- Quick-change half that stays on a robot's tool flange; the claw slips over it.
- Datum: the flange's face, z toward the claw.
- Flange, ISO 9409-1-31.5-4-M5: recess 20 mm wide and 4 mm deep, four M5 on a 31.5 mm circle at 45°, 5 mm pin hole on the same circle at 0°.
- Claw: 56 mm socket whose floor rests at z 6. Six M3 set screws point inward at z 3. A 4 mm dowel at 12.5 mm radius, 90° from the pin, sets its angle.
- Load: 2 kg of claw and goods, 4.8 N m of twist.
- 600 a year.

The claw must come off without touching the flange's screws, and go back at the same angle. A plain disc does it, turned from 6061 with spigot and rim in one chucking so that the claw runs true.

The spigot is 3 mm long, 1 mm short of the recess floor, so the disc seats on the flange's face. The four M5 screws are countersunk, since the claw's socket lies flat on the disc.

The rim is 55.9 mm across. A groove in it, 3.2 mm wide and 1.5 mm deep, takes the tips of the M3 set screws: they hold the claw on even when a little loose, and their marks don't jam the fit.

Twist goes through pressed pins. The 4 mm dowel sees 4.8 / 0.0125 = 384 N, or 19 MPa on 5 mm of hub. The centre is bored 8 mm.

The part in CadQuery (millimetres):

```python
"""Claw hub."""

import cadquery as cq

WRIST_TO_FLANGE = 65
PILOT_PLAY, DOWEL_GRIP = 0.04, 0.02  # on the diameter
CLEARANCE = {2: 2.4, 2.5: 2.9, 3: 3.4, 4: 4.5, 5: 5.5, 6: 6.6, 8: 9, 10: 11}
COUNTERSINK = {2.5: 5.6, 3: 6.72, 4: 8.96, 5: 11.2}  # ISO 10642

FLANGE_RECESS_D = 20
FLANGE_PIN = (15.75, 0)
FLANGE_HOLES = (31.5 / 2, 45, 360, 4)  # radius, start, angle, count
CLAW_HUB_D, CLAW_HUB, CLAW_HUB_BORE, CLAW_GROOVE = 56, 6, 8, (3.2, 1.5)  # the set screws stand in the groove
ADAPTER_PIN, ADAPTER_DOWEL = (0, 12.5), (4, 10)  # clocks the claw
DISC_SET_SCREW_X = 68


def pilot(diameter):
    """The radius of a spigot that slides into a bore of that diameter."""
    return (diameter - PILOT_PLAY) / 2


rim, (width, depth) = pilot(CLAW_HUB_D - 0.06), CLAW_GROOVE
low = DISC_SET_SCREW_X - WRIST_TO_FLANGE - width / 2

spigot = (
    cq.Workplane("XY")
    .circle(pilot(FLANGE_RECESS_D))
    .extrude(-3)
    .faces("<Z")
    .chamfer(0.5)
)
groove = (
    cq.Workplane("XY")
    .workplane(offset=low)
    .circle(CLAW_HUB_D / 2)
    .circle(rim - depth)
    .extrude(width)
)

result = (
    cq.Workplane("XY")
    .circle(rim)
    .extrude(CLAW_HUB)
    .faces("<Z")
    .chamfer(0.3)
    .faces(">Z")
    .chamfer(0.5)
    .cut(groove)
    .union(spigot)
    .faces(">Z")
    .workplane(origin=(0, 0, CLAW_HUB))
    .hole(CLAW_HUB_BORE)
    .polarArray(*FLANGE_HOLES)
    .cskHole(CLEARANCE[5], COUNTERSINK[5], 90)
    .pushPoints([FLANGE_PIN])
    .hole(5 - DOWEL_GRIP)
    .pushPoints([ADAPTER_PIN])
    .hole(ADAPTER_DOWEL[0] - DOWEL_GRIP)
)
```
